- Closes one face of a greased worm-gear case in a robot's arm drive, and carries one end of the output shaft. The same part must fit both faces.
- Datum: the case's face, on the shaft's axis; outward is positive.
- Case: 100 mm bore; M6 threads at (±46, ±32); its outline is a 108 mm circle joined with a 104 × 76 mm rectangle, and on one side the worm's block, 104 mm wide, runs on to 80 mm from the axis.
- Shaft: 25 mm, in a 6005 bearing (25 × 47 × 12) that lies from -3 to +9. A 25 × 35 × 7 lip seal must run outside it.
- On one side of the drive, a 6 mm hull wall with a 44 mm hole seats at +15 and has to be centred. On the other, a sprocket turns at +20.
- Load on the bearing: about 2.3 kN radial and 0.7 kN axial at the slip clutch's limit.
- Mud and water outside.
- 1,200 a year.

Three things must share one axis: the case's bore, the bearing and the wall's hole. So the cover is turned from 6061 bar, with bearing seat and case pilot cut in one chucking. The pilot is 3 mm long and 99.94 mm across.

The 47 mm seat is 12 mm deep. A 2 mm lip separates it from the seal's bore. The flange is 15 mm thick, as the wall's position demands, and a 43.9 mm nose stands 3 mm further out to centre the wall. It ends 2 mm short of the sprocket, so the same cover fits both faces.

Solid, the flange would be needlessly heavy. A ring-shaped recess from 55 to 96 mm leaves a 4 mm web and about 4 mm round the bearing. At 2.3 kN the seat bears only 2300 / (47 × 12) = 4 MPa. The outline is milled to match the case without the worm's block, with 6.6 mm holes for the four screws. Flange sealant between cover and case keeps the grease in and the mud and water out.

The part in CadQuery (millimetres):

```python
"""Case cover."""

import math
import cadquery as cq

CASE_R = 54
CASE_END = 52
CASE_BORE = 100
CASE_COVER_T = 15
CASE_BOSS = 44
CASE_SCREWS = [(x, y) for x in (-46, 46) for y in (-32, 32)]
CLEAR = {2: 2.4, 3: 3.4, 4: 4.5, 5: 5.5, 6: 6.6, 8: 9}
TIGHT = 0.012

CASE_LUG, COVER_BLANK_R = 6, 63


def case_outline(height):
    """A ring round the wheel, with a corner for each screw."""
    top = CASE_SCREWS[-1][1] + CASE_LUG
    corners = cq.Workplane("XY").rect(2 * CASE_END, 2 * top).extrude(height, both=True).edges("|Z").fillet(CASE_LUG)
    return (
        cq.Workplane("XY")
        .circle(CASE_R)
        .extrude(height, both=True)
        .union(corners)
        .edges("|Z")
        .filter(lambda e: abs(math.hypot(e.Center().x, e.Center().y) - CASE_R) < 0.01 and abs(e.Center().y) > 1)
        .fillet(10)
    )


def make_case_cover():
    """Takes a 6005 bearing and a 25 x 35 x 7 seal; z = 0 lies on the case"""
    pilot, t, nose, seat = CASE_BORE / 2 - 0.03, CASE_COVER_T, CASE_BOSS / 2 - 0.05, (47 - TIGHT) / 2
    c = 0.5  # edge breaks
    profile = [
        (seat, -3 + c),
        (seat + c, -3),
        (pilot - c, -3),
        (pilot, -3 + c),
        (pilot, 0),
        (COVER_BLANK_R, 0),
        (COVER_BLANK_R, t),
        (nose, t),
        (nose, t + 3 - c),
        (nose - c, t + 3),
        (17.5 + c, t + 3),
        (17.5, t + 3 - c),
        (17.5, t - 4),
        (17, t - 4),
        (17, 9),
        (seat, 9),
    ]
    body = (
        cq.Workplane("XZ")
        .polyline(profile)
        .close()
        .revolve(360, (0, 0, 0), (0, 1, 0))
        .intersect(case_outline(2 * t))
    )
    screw_holes = cq.Workplane("XY").pushPoints(CASE_SCREWS).circle(CLEAR[6] / 2).extrude(t)
    # A ring-shaped pocket about Z, to save weight.
    recess = cq.Workplane("XY", origin=(0, 0, t)).circle(96 / 2).circle(55 / 2).extrude(-(t - 1))
    return body.cut(screw_holes).cut(recess)


result = make_case_cover()
```
